- Separates brake fluid from the air in a vented reservoir, and seals the reservoir's lid.
- Datum: middle of the reservoir's rim; z up, mm.
- Rim: opening 34 × 56, outside 41 × 63. At each end in y a screw boss, 11.5 wide and flush with the rim, stands in the opening and reaches in to y ±20.25. A lid and a 1.5 mm plate press on the seal from above and hold it at a height of 1.6.
- Lid pads, 7 wide, reach the rim round screws at y ±26; they need a way through from y ±22.5 outward.
- The plate has a rib, 21 × 36 outside and 1.3 wide, that reaches 3 down.
- Below the rim the reservoir is free for 12.4 either side in x and 19.9 in y, to 12 deep.
- Must follow 10 mL of falling fluid with next to no suction.
- DOT 4 fluid, −40 to 80 °C. 20,000 a year.

A flat sheet would have to stretch to follow 10 mL, and that causes suction. A folded one only unrolls. The fold is a trough 24 × 39 mm outside, about as large as the free space allows, and hangs 11 mm below the rim. Its walls and the flat middle are 1 mm thick. By estimate it follows about 13 mL; a test must confirm this.

The trough is 3 mm wide inside, so the plate's rib stands in it without pinching.

The outer rim is the gasket: 38 × 60 mm and 2 mm thick. Held at 1.6 mm it is squeezed by 20 %. It overlaps the opening by 2 mm a side. Notches 8 mm wide let the lid's pads through to the rim. Round them the gasket lies on the screw bosses, with an overlap of 1.75 mm.

EPDM bears glycol fluid and stays flexible in the cold. The piece is compression moulded and parted on the edge of its rim, away from the sealing faces. The fold's walls have 2° of draft.

CAD program (OpenSCAD, mm):

```openscad
// Diaphragm. A rim that is the lid's gasket, and a fold that unrolls as the fluid sinks

$fn = 96;

RES_W = 41;
RES_L = 63;
LID_SCREW_Y = 26;
SEAL_W = RES_W - 3;
SEAL_L = RES_L - 3;
SEAL_R = 3.5;
SEAL_T = 2;
FOLD_W = 24;
FOLD_L = 39;
FOLD_R = 9;
FOLD_DEPTH = 11;
FOLD_GAP = 3;
SKIN = 1;
LID_PAD = 7;

DRAFT = 2;
eps = 0.01;

// Points of an arc about c, from angle a to angle b
function arc(c, r, a, b, steps = 24) =
    [for (i = [0 : steps]) c + r * [cos(a + (b - a) * i / steps), sin(a + (b - a) * i / steps)]];

// The fold's rounded outline, less so much all round.
module fold_outline(less) {
    offset(r = FOLD_R - less)
        square([FOLD_W - 2 * FOLD_R, FOLD_L - 2 * FOLD_R], center = true);
}

// The trough's section, x measured from the centre of the fold's corners.
module fold_section(inset, over) {
    height = FOLD_DEPTH + SEAL_T - inset;
    draft = height * tan(DRAFT);
    inner = FOLD_GAP + 2 * SKIN - inset;
    r = 1.9 - inset;
    setback = r * tan(45 - DRAFT / 2);
    z = SEAL_T - height + r;
    flare = over * tan(DRAFT);

    polygon(concat(
        [
            [FOLD_R - inner - flare, SEAL_T + over],
            [FOLD_R - inset + flare, SEAL_T + over]
        ],
        arc([FOLD_R - inset - draft - setback, z], r, -DRAFT, -90),
        arc([FOLD_R - inner + draft + setback, z], r, -90, DRAFT - 180)
    ));
}

// The diaphragm's trough, less inset all round, its walls carried on over the top.
module fold(inset, over = 0) {
    straight_x = FOLD_W - 2 * FOLD_R;
    straight_y = FOLD_L - 2 * FOLD_R;

    for (mx = [0, 1], my = [0, 1])
        mirror([mx, 0, 0]) mirror([0, my, 0])
            translate([straight_x / 2, straight_y / 2, 0])
                rotate_extrude(angle = 90)
                    fold_section(inset, over);

    for (m = [0, 1]) {
        mirror([m, 0, 0])
            translate([straight_x / 2, 0, 0])
                rotate([90, 0, 0])
                    linear_extrude(height = straight_y, center = true)
                        fold_section(inset, over);
        mirror([0, m, 0])
            translate([0, straight_y / 2, 0])
                rotate([90, 0, 90])
                    linear_extrude(height = straight_x, center = true)
                        fold_section(inset, over);
    }
}

// The rim, notched round the lid's pads
module seal() {
    linear_extrude(height = SEAL_T)
        offset(r = 1) offset(delta = -1)
            difference() {
                offset(r = SEAL_R)
                    square([SEAL_W - 2 * SEAL_R, SEAL_L - 2 * SEAL_R], center = true);
                for (side = [-1, 1])
                    hull()
                        for (y = [LID_SCREW_Y, LID_SCREW_Y + 10])
                            translate([0, side * y])
                                circle(d = LID_PAD + 1);
            }
}

module recess() {
    translate([0, 0, SKIN])
        linear_extrude(height = SEAL_T)
            fold_outline(2.5);
}

module diaphragm() {
    difference() {
        union() {
            seal();
            fold(0);
        }
        fold(SKIN, eps);
        recess();
    }
}

diaphragm();
```
